Between the copper and the iron of a servo motor's stator, something must insulate each of twelve slots against a 680 V DC link at up to 155 °C. The stack is 60 mm long; teeth 5.2 mm wide stand every 30 degrees, and measured from the axis along a tooth, the slot runs from the back of the tooth tip at 23.4 mm to its floor at 33 mm, with 0.5 mm corner radii and a 2.2 mm mouth. A winding needle works through a 1.6 mm lane in that mouth, a closing wedge later slides in over the tips, and 3 mm of surface is wanted between wire and iron at the stack's ends. The works can't form paper, and needs 120,000 pieces a year.

With paper ruled out, a thin plastic profile does the job. PPSU stands 155 °C and can be drawn to a 0.35 mm wall, so the only work left is a cut to length.

The section follows the slot's walls and floor, with outer corners of R0.55 that clear the iron's R0.5. At the front it folds over the back of each tooth tip and ends 5.3 mm from the tooth's centre line, just past the tip's edge. The copper never faces bare iron, the wedge gets a lip to lie on, and 1.9 mm stays open between the lips for the needle.

The length is 66 mm: the stack plus 3 mm at each end, for the surface distance asked. The coils hold it against the walls once they are wound.

The model, in FreeCAD:

```python
"""Slot liner."""

import math
import FreeCAD as App
import Part
from FreeCAD import Vector

STACK = 60
TEETH, TOOTH_W = 12, 5.2
SLOT_ANGLE = 360 / TEETH
TIP_BACK = 23.4
SLOT_FLOOR = 33
LINER_T, LINER_R, LINER_LIP, LINER_PROUD = 0.35, 0.2, 5.3, 3


def polar(radius, degrees):
    return radius * math.cos(math.radians(degrees)), radius * math.sin(math.radians(degrees))


def rounded_outline(corners):
    """A face from corners (x, y) or (x, y, radius)."""
    points = [Vector(c[0], c[1], 0) for c in corners]
    edges, spans = [], []
    for i, corner in enumerate(corners):
        point = points[i]
        if len(corner) == 2:
            spans.append((point, point))
            continue
        radius = corner[2]
        back = (points[i - 1] - point).normalize()
        ahead = (points[(i + 1) % len(points)] - point).normalize()
        half = back.getAngle(ahead) / 2
        reach = radius / math.tan(half)
        start, end = point + back * reach, point + ahead * reach
        middle = point + (back + ahead).normalize() * (radius / math.sin(half) - radius)
        spans.append((start, middle, end))
    for i, span in enumerate(spans):
        edges.append(Part.LineSegment(spans[i - 1][-1], span[0]).toShape())
        if len(span) == 3:
            edges.append(Part.Arc(*span).toShape())
    return Part.Face(Part.Wire(edges))


def beside_tooth(along, across, side):
    """A point measured along and across the tooth on one side of the slot that lies on X."""
    (c, s) = polar(1, SLOT_ANGLE / 2)
    return along * c + across * s, side * (along * s - across * c)


def liner_corners(inset):
    """The slot liner's line, so far inside the slot's wall."""
    wall = lambda side: [beside_tooth(TIP_BACK + inset, LINER_LIP, side),
                         beside_tooth(TIP_BACK + inset, TOOTH_W / 2 + inset, side), beside_tooth(SLOT_FLOOR - inset, TOOTH_W / 2 + inset, side)]
    return [*wall(-1), ((SLOT_FLOOR - inset) / polar(1, SLOT_ANGLE / 2)[0], 0), *wall(1)[::-1]]


bent = lambda line, radius: [line[0], *((*p, radius) for p in line[1:-1]), line[-1]]
outline = rounded_outline(bent(liner_corners(0), LINER_R + LINER_T) + bent(liner_corners(LINER_T), LINER_R)[::-1])
liner = outline.extrude(Vector(0, 0, STACK + 2 * LINER_PROUD))

result = liner
Part.show(result)
```
